The electronics of an outdoor inspection drone sit on a flat deck, 162 mm wide, and need a light removable lid against dust and drips. Datum: the deck's top face on the centreline; y aft, with the deck running from -160 to 276.

- Contents: boards and leads up to 45 mm high from y -65 to 150, and up to 30 mm from y -142 to 252.
- Their cooling air passes through the deck, not the lid: in by two windows between y -155 and -111, and out by a fan under the deck at y 170.
- Four posts, 50 mm tall with M3 threads, at (±23.5, -58) and (±23.5, 158).
- A satellite receiver, 38 x 38 x 11 mm, is taped under the roof at y 222 and must see the sky.
- An 8 mm push button faces aft at x 52, 37.5 mm up.
- Lights are taped along the sides; their leads enter at y 64, 15 mm up.
- Propellers turn 107 mm from the centreline.
- Sun, rain and rotor wash. 30 a year, with tooling under 1,000 euros.

Thirty large thin shells a year can't pay for an injection mould, and metal would blind the satellite receiver. ASA sheet, vacuum-formed over one raised tool, suits both, and it stands sunlight.

Forming sets the shape: one open shell with a 1 mm wall, about 416 x 160 x 57 mm. Every side leans by nearly 3° or more so that it lifts off the tool, and the outer edges have 4 mm radii so that the sheet doesn't thin too far.

A wide channel, 6.5 mm deep with 45° sides, runs down the roof from the front. Its underside lies exactly on the 50 mm posts, the screw heads sit below the roofline, and its steps stiffen the flat top. Behind it the roof slopes gently, and at y 222 its underside is still 51 mm above the deck, which leaves room for the receiver.

The lower edge is trimmed 0.4 mm above the deck, so the posts set the height. Screw, button and lead holes are drilled in a jig after trimming.

The model, in FreeCAD:

```python
"""Top cover. z = 0 lies 16.5 mm below the deck's top face."""

import math

import FreeCAD as App
import Part
from FreeCAD import Vector

SIDES = (1, -1)
X = Vector(1, 0, 0)
Y = Vector(0, 1, 0)
Z = Vector(0, 0, 1)
M3_FREE = 3.2
CLAMP_H = 15
UPPER_T = 1.5
UPPER_Z = CLAMP_H + UPPER_T  # top of the upper deck
WAY_D = 4
DECK_FRONT = -160
DECK_REAR = 276
COVER_WALL = 1
COVER_ROUND = 4
COVER_GAP = 0.4
COVER_SECTION = [(80, UPPER_Z), (78.7, 42), (66, 74)]
COVER_PROFILE = [(-157.5, UPPER_Z), (-156.5, 34), (-122, 74), (120, 74), (250, 67), (257, 42), (258.5, UPPER_Z)]
COVER_POST_L = 50
CHANNEL_HALF, CHANNEL_END, CHANNEL_RAMP = 42, 172, 45  # the channel's run aft
COVER_POSTS = [(s * 23.5, y) for y in (-58, 158) for s in SIDES]
BUTTON_X, BUTTON_Z, BUTTON_D = 52, 54, 8
LED_PITCH = 16.5
STRIP_FEED = -4 * LED_PITCH
UPPER_STRIP = (130, 31.5)


def prism(points, way, inset):
    """A polygon, set in by inset and extruded along way."""
    face = Part.Face(Part.makePolygon(points + points[:1]))
    if inset:
        face = face.makeOffset2D(-inset, 2)
    return face.extrude(way * (2 * DECK_REAR))


def channel_outline(radius, z):
    """The channel's rounded rectangle at height z; its corners keep their centres."""
    x, front, rear = CHANNEL_HALF - 10, DECK_FRONT + 10, CHANNEL_END - 10
    corners = [(x, rear, 0), (-x, rear, 90), (-x, front, 180), (x, front, 270)]
    arcs = [Part.makeCircle(radius, Vector(cx, cy, z), Z, a, a + 90) for cx, cy, a in corners]
    edges = []
    for arc, following in zip(arcs, arcs[1:] + arcs[:1]):
        edges += [arc, Part.makeLine(arc.Vertexes[-1].Point, following.Vertexes[0].Point)]
    return Part.Wire(edges)


COVER_FLOOR = UPPER_Z + COVER_POST_L + COVER_WALL


def cover_body(inset, foot=10):
    """The faceted body of the cover, set in by inset and drawn on down by foot."""
    def lowered(low, high):
        return (low[0] + (low[0] - high[0]) * foot / (high[1] - low[1]), low[1] - foot)

    section = [lowered(*COVER_SECTION[:2])] + COVER_SECTION[1:]
    section += [(-x, z) for x, z in reversed(section)]
    profile = [lowered(*COVER_PROFILE[:2])] + COVER_PROFILE[1:-1] + [lowered(*COVER_PROFILE[:-3:-1])]
    body = prism([Vector(-DECK_REAR, y, z) for y, z in profile], X, inset)
    body = body.common(prism([Vector(x, -DECK_REAR, z) for x, z in section], Y, inset))
    edges = [e for e in body.Edges if e.CenterOfMass.z > UPPER_Z - foot + inset + 0.1]
    body = body.makeFillet(COVER_ROUND - inset, edges)

    shift = inset * math.tan(math.radians(CHANNEL_RAMP / 2))
    spread = 10 / math.tan(math.radians(CHANNEL_RAMP))
    floor = COVER_FLOOR - inset
    channel = Part.makeLoft([channel_outline(10 + shift, floor), channel_outline(10 + shift + spread, floor + 10)], True, True)
    return body.cut(channel)


def on_cover(points, z):
    """Where a side of the cover lies at height z."""
    (a, low), (b, high) = points
    return a + (b - a) * (z - low) / (high - low)


BUTTON = Vector(BUTTON_X, on_cover(COVER_PROFILE[4:6], BUTTON_Z), BUTTON_Z)
BUTTON_WAY = Vector(0, COVER_PROFILE[5][1] - COVER_PROFILE[4][1], COVER_PROFILE[4][0] - COVER_PROFILE[5][0]).normalize()
UPPER_STRIP_X = on_cover(COVER_SECTION[:2], UPPER_STRIP[1])
COVER_HOLES = [(Vector(x, y, COVER_FLOOR), Z * -1, M3_FREE) for x, y in COVER_POSTS] + [(BUTTON, BUTTON_WAY, BUTTON_D)]
COVER_HOLES += [(Vector(s * UPPER_STRIP_X, UPPER_STRIP[0] + STRIP_FEED, UPPER_STRIP[1]), X * -s, WAY_D) for s in SIDES]

below = Part.makeBox(200, 2 * DECK_REAR, UPPER_Z + COVER_GAP, Vector(-100, -DECK_REAR, 0))
cover = cover_body(0).cut(below).cut(cover_body(COVER_WALL))
for start, way, d in COVER_HOLES:
    cover = cover.cut(Part.makeCylinder(d / 2, 24, start - way * 12, way))

result = cover
Part.show(result)
```
